This is the rear shell of a toy robot's right arm, which ends in a fixed claw and turns at the shoulder by hand.

- Datum: the shoulder axis at the torso's outer face; out and down in mm. The front shell meets it on a plane through that axis.
- Torso: 12.15 mm holes in the outer wall and in an inner wall whose far face is 6.05 inward. A window above the pivot, up to radius 15.2, has a stop for the arm raised to level.
- Claw: axis 28.4 out. Its root is 17.6 wide and 7 thick. Above it a flange 23 wide lies from 72.9 to 70.1 down.
- Front shell: three screw bosses, 5.2 across, at (15 out, 11 up), (27, 36 down), (27, 58 down). Their ends, 5 across, stand 0.8 proud of the joint. The screws are 2.6 × 8 with 4.9 heads and enter from behind.
- Load: 70 N pull on the claw along the arm, shared with the front shell; 20 N sideways on the hand.
- Quantity: 120,000 a year.

The claw has to stay in under 70 N without glue. The cuff's end wall has a slot for the root, and the wider flange rests on that wall inside. The flange laps it by 2.5 mm at each side over nearly 7 mm of thickness, so the pull presses with 70/(2 × 2.5 × 6.8) = 2.1 MPa. That is little, but the 1.3 mm wall also bends. Its inside rises slightly outward, so the flange bears at its ends, 4.5 mm from the cuff's side, and about 16 mm of wall carries the 35 N at each side: 6 × 35 × 4.5/(16 × 1.3²) = 35 MPa. ABS yields at about 40 MPa, so by this rough sum the claw stays in with little to spare, and the first mouldings must be pulled to 70 N before release. Two ribs above the flange stop it moving up.

The screws enter from behind, where they show least. Each well is 8 mm across outside, takes the front boss's spigot at the joint, and seats the head 2.1 mm behind it.

At the shoulder, half a hollow 12 mm peg with a 16 mm flange is caught behind the torso's inner wall. A lug out to 14.5 mm radius meets the stop when the arm is level.

It is injection moulded in ABS, with 1.3 mm walls, 1.7 mm in the upper arm. The sculpted sides lean 2.5 degrees and all features lie along one pull, so a plain two-part mould will do.

CAD program (CadQuery, mm):

```python
"""Right arm back.

It is built as a left arm and mirrored at the end. x runs from the robot's middle plane, so the brief's datum is at x = 42 before
the mirror and at x = -42 after it; y points to the back and z up."""

import math
import cadquery as cq

X, Y, Z = cq.Vector(1, 0, 0), cq.Vector(0, 1, 0), cq.Vector(0, 0, 1)
BACK, SIDEWAYS = (X, Z, Y), (Z, X, Y)  # across, along, out
WALL = 1.3
RIB = 1.1  # at its tip
DRAFT, END_DRAFT, SHELL_DRAFT = 0.6, 1.5, 2.5  # ribs and bosses, flat ends, sculpted walls
SKIRT = 0.5  # sculpted sections run this far past the parting, and are trimmed there
REACH = 40  # ribs, bosses and cutters are drawn this long, and end at the skin
CLEAR_D, BOSS_D = 2.9, 5.2
WELL_D, WELL_BORE = 8, 5.5
SPIGOT = 0.8  # a boss enters its well so far
SEAT = SPIGOT + WALL  # from the parting to the screw's head
SHOULDER_X = 42
PAD = [(42.4, -20, 22.7, 18.5, 2.2), (47, -22.2, 25, 20, 2.2), (52, -20, 25.7, 20.5, 2.2), (57, -14.5, 25.5, 19.7, 2.2),
       (63, -6, 24.5, 17.5, 2.2), (69.3, 2, 23, 14, 2.2)]
CAP = [(45, -23, 28.2, 21.5, 2.2), (52, -21.2, 28.2, 21.8, 2.2), (57, -15.7, 27.5, 21, 2.2), (63, -7.5, 26, 18.8, 2.2),
       (70.4, 1, 24, 15, 2.2)]
PAD_DOME = (9, "dome")
CAP_OUTLINE = [(47.6, 33), (47.6, 4, 12), (49.8, -4.5, 5), (58.5, -5, 5), (64.3, 7.5, 12), (68.5, 26), (68.5, 33)]
LAME = [(-12.5, 53, 61.5, 10.5, 2.8), (-4, 51, 67.3, 12.5, 2.8), (8, 50, 66.3, 13, 2.8)]
UPPER_ARM = [(-34, 60.5, 77.5, 8.5, 2.8), (-22, 57.8, 75, 8.8, 2.8), (-10, 55, 71, 9, 2.8), (4, 51, 65.5, 9, 2.8)]
UPPER_ARM_WALL = 1.7
FOREARM_DOME = (8, "flat")
CLAW_FOREARM = [(-70, 55.3, 85.2, 15, 2.3), (-62, 52.5, 87.2, 17.3, 2.3), (-50, 51.2, 87.7, 18.3, 2.3), (-38, 52.2, 86, 17.7, 2.3),
                (-24, 55, 83, 16, 2.3)]
PANEL_RISE = 0.7
CLAW_PANELS = [[(63.2, -31.2), (63.2, -44.4), (75.2, -49.4), (75.4, -66.5), (95, -66.5), (95, -31.2)],
               [(60.4, -31.2), (60.4, -45.6), (72.4, -50.6), (72.6, -66.5), (45, -66.5), (45, -31.2)],
               [(65, -29.6), (76, -29.6), (76, -22), (65, -22)]]
CUFF_R, CUFF_HIGH, CUFF_EDGE = 17.3, 5.5, 2.3
CLAW_CUFF = (70.4, -74.3)  # the middle of the cuff's end
CLAW_STUDS = (-50, 6, 49, 89.8)  # place, radius, inner and outer face
ARM_SCREWS = [(57, 11), (69, -36), (69, -58)]
PEG_R, PEG_FLANGE_R, PEG_FLANGE_X = 6, 8, 34.4
LUG_X, LUG_R, LUG_HALF = 39.7, 14.5, 2.6  # a key on top of the peg, which meets the ends of its window in the torso
CLAW_SIDES = (61.6, 79.2)  # of the claw's root
CLAW_HALF = 3.5
CLAW_ROOT = 4.2  # reaches so far into the cuff

BEHIND = cq.Workplane().box(500, 2 * REACH, 500, centered=(True, False, True)).val()  # all that lies behind the parting plane


def spot(frame, across, along, out=0):
    return frame[0] * across + frame[1] * along + frame[2] * out


def running(lengths):
    """The running total of lengths, from 0."""
    run = [0]
    for length in lengths:
        run.append(run[-1] + length)
    return run


def last_up_to(values, value):
    """The index of the last of some rising values that is not above value."""
    return sum(v <= value for v in values) - 1


def evenly(run, steps):
    """The places, as fractional indices, that part a rising list of lengths into even steps."""
    lengths = [run[-1] * k / steps for k in range(1, steps)]
    inner = [(last_up_to(run, s), s) for s in lengths]
    return [0, *(i + (s - run[i]) / (run[i + 1] - run[i]) for i, s in inner), len(run) - 1]


def arch(frame, at, a0, a1, high, n, lean):
    """One section of a hump: half a superellipse with draft at its feet. n: 2 an ellipse, 4 nearly square."""
    middle, half, rise = (a0 + a1) / 2, (a1 - a0) / 2, high + SKIRT
    slope = min(math.tan(math.radians(SHELL_DRAFT)) * rise, 0.5 * half)
    fine = []
    for k in range(201):
        c, s = math.cos(k * math.pi / 200), math.sin(k * math.pi / 200) ** (2 / n) if k < 200 else 0
        out = rise * s - SKIRT
        fine.append(spot(frame, middle + (half - slope * s) * math.copysign(abs(c) ** (2 / n), c), at + out * math.tan(math.radians(lean)),
                         out))
    run = running((b - a).Length for a, b in zip(fine, fine[1:]))
    points = [fine[int(place)] + (fine[math.ceil(place)] - fine[int(place)]) * (place % 1) for place in evenly(run, 12)]
    ways = [spot(frame, -slope, way * rise * math.tan(math.radians(lean)), way * rise).normalized() * (run[-1] / 12) for way in (1, -1)]
    return cq.Wire.assembleEdges([cq.Edge.makeSpline(points, tangents=ways, parameters=list(range(13)), scale=False),
                                  cq.Edge.makeLine(fine[-1], fine[0])])


def between(rows, at):
    """The row at a place, on smooth curves that pass through the given rows."""
    k = min(max(last_up_to([r[0] for r in rows], at), 0), len(rows) - 2)
    before, a, b, after = rows[max(k - 1, 0)], rows[k], rows[k + 1], rows[min(k + 2, len(rows) - 1)]
    step, row = b[0] - a[0], [at]
    t = (at - a[0]) / step
    for p, u, v, q in list(zip(before, a, b, after))[1:]:
        rise, fall = (v - p) / (b[0] - before[0]) * step, (q - u) / (after[0] - a[0]) * step
        row.append((1 + 2 * t) * (1 - t) ** 2 * u + t * (1 - t) ** 2 * rise + t * t * (3 - 2 * t) * v + t * t * (t - 1) * fall)
    return row


def closed(row, gone, depth, how):
    """A row that lies gone deep in an end which closes over depth: as a "dome", or "flat" with an edge of that radius."""
    at, a0, a1, high, *rest = row
    f = math.sqrt(1 - (0.994 * gone / depth) ** 2) if gone > 0 else 1
    side, top = ((a1 - a0) / 2 * (1 - f), high * (1 - f)) if how == "dome" else (depth * (1 - f),) * 2
    return [at, a0 + side, a1 - side, high - top, *rest]


def hump(rows, frame, wall=0, end=None):
    """Half of a sculpted body, standing on the parting plane of frame (across, along, out).
    Rows are (along, from, to, height, fullness).
    wall gives the room inside, or a larger body if it is negative. The end is cut square with draft, or closed as (depth, how)."""
    first, last = rows[0][0], rows[-1][0]
    rows = [(*r, END_DRAFT * (first + last - 2 * r[0]) / (last - first)) for r in rows]
    low, high = (r[0] + way * wall / math.cos(math.radians(r[5])) for r, way in ((rows[0], 1), (rows[-1], -1)))

    def row_at(share):
        at = low + (high - low) * (1 - math.cos(math.pi * share)) / 2
        row, ahead = between(rows, at), between(rows, at + 0.1)
        row[5] = between(rows, first + (last - first) * (at - low) / (high - low))[5]  # inner ends stay parallel to outer ones
        for i, way in ((1, 1), (2, -1), (3, -1)):
            row[i] += way * wall * math.hypot(1, (ahead[i] - row[i]) / 0.1)
        if end:
            depth = end[0] - wall
            row = closed(row, depth - (high - at), depth, end[1])
        return row

    fine = [row_at(k / 200) for k in range(201)]
    run = running(math.hypot(b[0] - a[0], max(abs(v - u) for u, v in zip(a[1:4], b[1:4]))) for a, b in zip(fine, fine[1:]))
    count = min(3 * len(rows) - 2 + (6 if end else 0), 21)
    solid = cq.Solid.makeLoft([arch(frame, *row_at(place / 200)) for place in evenly(run, count - 1)])
    return solid.intersect(BEHIND).Solids()[0]


def outline(frame, corners, out, inset=0):
    """A closed outline of corners (across, along) or (across, along, radius), moved inward by inset."""
    flat = [cq.Vector(c[0], c[1], 0) for c in corners]
    hand = math.copysign(1, sum(a.cross(b).z for a, b in zip(flat, flat[1:] + flat[:1])))
    turns = []
    for before, here, after, corner in zip(flat[-1:] + flat, flat, flat[1:] + flat[:1], corners):
        u, v = (here - before).normalized(), (after - here).normalized()
        here = here + cq.Vector(-u.y - v.y, u.x + v.x, 0) * (hand * inset / (1 + u.dot(v)))
        bend = math.atan2(u.cross(v).z, u.dot(v))
        radius = max(corner[2] - inset * hand * math.copysign(1, bend), 0.15) if len(corner) > 2 else 0
        reach = radius * math.tan(abs(bend) / 2)
        crown = here + (v - u).normalized() * (radius / math.cos(bend / 2) - radius) if radius else here
        turns.append([spot(frame, p.x, p.y, out) for p in ((here - u * reach, crown, here + v * reach) if radius else (here,))])
    edges = []
    for turn, following in zip(turns, turns[1:] + turns[:1]):
        if len(turn) > 1:
            edges.append(cq.Edge.makeThreePointArc(*turn))
        edges.append(cq.Edge.makeLine(turn[-1], following[0]))
    return cq.Wire.assembleEdges(edges)


def block(corners, start, stop, draft=DRAFT, inset=0):
    """An outline drawn out from start to stop; it narrows toward stop by draft degrees, or widens if that is negative."""
    taper = abs(stop - start) * math.tan(math.radians(draft))
    return cq.Solid.makeLoft([outline(BACK, corners, start, inset), outline(BACK, corners, stop, inset + taper)], True)


def rectangle(a0, a1, b0, b1):
    return [(a0, b0), (a1, b0), (a1, b1), (a0, b1)]


def half_turned(frame, across, profile):
    """Half a body of revolution that lies in the parting plane, its axis along the frame at across; profile is (radius, along)."""
    face = cq.Face.makeFromWires(outline(frame, [(across + p[0], *p[1:]) for p in profile], 0))
    start = spot(frame, across, 0)
    return cq.Solid.revolve(face, 180, start, start + frame[0].cross(frame[2]))


def relief(body, *outlines, draft=END_DRAFT, inset=0):
    """What lies of a body within outlines: raised panels that follow a sculpted surface."""
    return [piece for corners in outlines for piece in body.intersect(block(corners, -1, REACH, draft, inset)).Solids()]


def rib(a0, a1, b0, b1, start=-1):
    """A rib that grows thicker from its tip at start to the wall that it stands on."""
    return block(rectangle(a0, a1, b0, b1), start, REACH, -DRAFT)


def well(at):
    """The outside of a sunk screw seat."""
    length = REACH + 1
    return cq.Solid.makeCone(WELL_D / 2, WELL_D / 2 + length * math.tan(math.radians(DRAFT)), length, cq.Vector(at[0], -1, at[1]), Y)


def well_bore(at):
    """The inside of a sunk screw seat: room for the other half's spigot, the shank and the head."""
    head = WELL_BORE / 2
    plane = cq.Plane(origin=(at[0], 0, at[1]), xDir=(1, 0, 0.3), normal=(-0.3, 0, 1))
    return (
        cq.Workplane(plane)
        .polyline([(0, -2), (BOSS_D / 2 + 0.06, -2), (BOSS_D / 2 - 0.03, SPIGOT), (CLEAR_D / 2, SPIGOT), (CLEAR_D / 2, SEAT),
                   (head, SEAT), (head + REACH * math.tan(math.radians(DRAFT)), SEAT + REACH), (0, SEAT + REACH)])
        .close()
        .revolve(360, (0, 0, 0), (0, 1, 0))
        .val()
    )


def group(bodies):
    return cq.Workplane().newObject(list(bodies))


def shoulder_skin(wall=0):
    """The pad, its cap, the upper arm and the peg."""
    cap = relief(hump(CAP, SIDEWAYS, wall, end=PAD_DOME), CAP_OUTLINE, draft=2, inset=wall)
    upper_arm = hump(UPPER_ARM, BACK, wall * UPPER_ARM_WALL / WALL)
    bodies = [hump(PAD, SIDEWAYS, wall, end=PAD_DOME), *cap, upper_arm]
    if wall:
        return group(bodies + [half_turned(SIDEWAYS, 0, rectangle(0, PEG_R - wall, PEG_FLANGE_X - 1, SHOULDER_X + 4))])
    shoulder = PEG_FLANGE_X + WALL
    peg = half_turned(SIDEWAYS, 0, [(0, PEG_FLANGE_X), (PEG_FLANGE_R, PEG_FLANGE_X), (PEG_FLANGE_R, shoulder), (PEG_R, shoulder),
                                    (PEG_R, SHOULDER_X + 2), (0, SHOULDER_X + 2)])
    lug = block(rectangle(LUG_X, PAD[0][0] + 1, PEG_R - 1, LUG_R), 0, LUG_HALF)
    return group(bodies + [hump(LAME, BACK), peg, lug])


def forearm_skin(wall=0):
    (x, end), (at, r, inner, outer) = CLAW_CUFF, CLAW_STUDS
    studs = half_turned(SIDEWAYS, at,
                        [(0, inner + wall), (r - wall, inner + wall + 0.4, 0.8), (r - wall, outer - wall - 0.4, 0.8), (0, outer - wall)])
    bodies = [hump(CLAW_FOREARM, BACK, wall, end=FOREARM_DOME), studs]
    if wall:
        return group(bodies)
    cuff = half_turned(BACK, x, [(0, end - 0.6), (CUFF_R, end + 0.2, CUFF_EDGE), (CUFF_R, end + CUFF_HIGH, CUFF_EDGE),
                                 (0, end + CUFF_HIGH + 0.8)])
    panels = relief(hump(CLAW_FOREARM, BACK, -PANEL_RISE, end=FOREARM_DOME), *CLAW_PANELS, draft=DRAFT)
    return group(bodies + [cuff, *panels])


def cuff_opening():
    """The slot for the claw's root."""
    return block(rectangle(*CLAW_SIDES, CLAW_CUFF[1] - 2, CLAW_CUFF[1] + 3), CLAW_HALF + 0.1, -1, -SHELL_DRAFT, -0.05)


def claw_room(wall=WALL):
    """The inside of the claw's cuff, which opens into the forearm."""
    (x, end), wrist = CLAW_CUFF, CLAW_FOREARM[0][3] - 0.4 - wall
    top, edge = end + CUFF_HIGH - wall, CUFF_EDGE - wall
    return half_turned(BACK, x, [(0, end + wall - 0.6), (CUFF_R - wall, end + wall + 0.2, edge), (CUFF_R - wall, top, edge),
                                 (wrist, top + 0.1), (wrist, end + 8), (0, end + 8)])


x, z = CLAW_CUFF[0], CLAW_CUFF[1] + CLAW_ROOT + 0.2
room = (
    cq.Workplane()
    .union(shoulder_skin(WALL))
    .union(forearm_skin(WALL))
    .union(group([claw_room()]))
    .cut(group(rib(x + a, x + b, z, z + RIB) for a, b in ((-20, -4), (4, 20))))  # back the claw's flange
    .cut(group(well(at) for at in ARM_SCREWS))
)

arm = (
    cq.Workplane()
    .union(shoulder_skin())
    .union(forearm_skin())
    .cut(room)
    .cut(group([cuff_opening()]))
    .cut(group(well_bore(at) for at in ARM_SCREWS))
)

result = arm.mirror("YZ")
```
